Cross-member of a robot's rear brush module. Datum: mid-length, x toward the drive end, y forward from the pivot lugs' faces, z up from the brush axis.
- Pivot lugs behind: M6 threads at x ±361, z -17 and +22.
- End arms in front, 20 mm thick at the drive end and 32 mm at the idle end where they meet the beam, outer faces at x ±575: M6 threads at x ±565, z ±22.
- Motor mount in front: M5 threads at x 30, z ±19. The 42 mm motor's axis is at y 48.
- Bow handle on top: M6 threads in its feet at x 75 and 235.
- Sheet guards below: M4 screws at x -125, -15, 110, 300 and 490.
- Filler blocks close the ends: M5 threads from above at x ±524 and ±548.
- Load: the module's whole weight, 80 N, on one arm, with the brush axis 186 mm ahead of this part's centre.
- Wet. 150 a year.

The motor's body begins 27 mm ahead of the lugs, so the beam can't be deeper than that. I take standard 6061-T6 tube, 25 × 60 × 2 mm, which leaves 2 mm. The closed section resists the twist from the brush hanging out in front.

With 80 N on one arm, the bending at the lug is 80 × 0.204 = 16 N m. That is about 4 MPa through the holes, so screws and room set the size, not strength.

The tube is sawn to 1,150 mm and drilled. Lugs, handle and motor mount are held by screws whose heads sit inside, so each has an 11 mm hole in the opposite wall to let head and key through. The end arms' screws pass right through both walls, where the filler blocks keep the tube from being crushed. The guards' M4 screws go into rivet nuts in 6 mm holes. The sawn edges are broken by 0.3 mm.

The top wall has only the holes for the handle's and the filler blocks' screws, which fill them. An open hole there would let rain and wash water in.

The model, in CadQuery:

```python
"""Brush beam. Drawn about its middle, with the drive end toward +x."""

import cadquery as cq

HEAVY = 7.94
THICK = 12.7
EDGE_BREAK = 0.3  # on the cut edges of pieces that are too large for the tumbler
CLEAR = {3: 3.4, 4: 4.5, 5: 5.5, 6: 6.6, 8: 9, 10: 11}
RIVET_NUT = {4: (6, 10), 5: (7, 14)}  # hole, length
RIGGER_X = 332
HANGER_X = RIGGER_X + HEAVY
LUG_X = HANGER_X + THICK + 2  # inner face of the pivot lug
BEAM_X = 575
BEAM = (25, 60)
BEAM_WALL = 2
PLUG_SCREWS = (524, 548)
ARM_T = 20
ARM_SCREW_Z = 22
ARM_X = BEAM_X - ARM_T / 2
LUG_SCREW_Z, MOUNT_SCREW_Z, ACCESS = 17, 19, 11
HANDLE_X = 155
HANDLE_SPAN = 160
MOUNT_X = 24
MOUNT_T = 12
GUARD_SCREWS = {"Shaft guard": (110, 300, 490), "Motor guard": (-125, -15)}

LUG_SCREWS = [(s * (LUG_X + THICK / 2), dz) for s in (-1, 1) for dz in (-LUG_SCREW_Z, LUG_SCREW_Z + 5)]
MOUNT_SCREWS = [(MOUNT_X + MOUNT_T / 2, s * MOUNT_SCREW_Z) for s in (-1, 1)]
HANDLE_FEET = [(HANDLE_X + s * HANDLE_SPAN / 2, 0) for s in (-1, 1)]

y, z, wall = BEAM[0] / 2, BEAM[1] / 2, BEAM_WALL
top = cq.Workplane("XY", origin=(0, 0, z))
bottom = cq.Workplane("XY", origin=(0, 0, -z))
front = cq.Workplane("XZ", origin=(0, -y, 0))
back = cq.Workplane("XZ", origin=(0, y, 0))

beam = (
    cq.Workplane("YZ", origin=(-BEAM_X, 0, 0))
    .rect(*BEAM)
    .rect(BEAM[0] - 2 * wall, BEAM[1] - 2 * wall)
    .extrude(2 * BEAM_X)
    .faces("<X or >X")
    .edges()
    .chamfer(EDGE_BREAK)
)

# plugs and arms
beam = (
    beam.copyWorkplane(top)
    .pushPoints([(s * x, 0) for s in (-1, 1) for x in PLUG_SCREWS])
    .circle(CLEAR[5] / 2)
    .cutBlind(-wall)
    .copyWorkplane(back)
    .rarray(2 * ARM_X, 2 * ARM_SCREW_Z, 2, 2)
    .circle(CLEAR[6] / 2)
    .cutBlind(BEAM[0])
)

# lugs, handle and mount, each with access holes in the opposite wall
beam = (
    beam.copyWorkplane(front)
    .pushPoints(LUG_SCREWS)
    .circle(CLEAR[6] / 2)
    .cutBlind(-wall)
    .copyWorkplane(back)
    .pushPoints(LUG_SCREWS)
    .circle(ACCESS / 2)
    .cutBlind(wall)
    .copyWorkplane(top)
    .pushPoints(HANDLE_FEET)
    .circle(CLEAR[6] / 2)
    .cutBlind(-wall)
    .copyWorkplane(bottom)
    .pushPoints(HANDLE_FEET)
    .circle(ACCESS / 2)
    .cutBlind(wall)
    .copyWorkplane(back)
    .pushPoints(MOUNT_SCREWS)
    .circle(CLEAR[5] / 2)
    .cutBlind(wall)
    .copyWorkplane(front)
    .pushPoints(MOUNT_SCREWS)
    .circle(ACCESS / 2)
    .cutBlind(-wall)
)

# rivet nuts for the guards
beam = (
    beam.copyWorkplane(bottom)
    .pushPoints([(x, 0) for row in GUARD_SCREWS.values() for x in row])
    .circle(RIVET_NUT[4][0] / 2)
    .cutBlind(wall)
)

result = beam
```
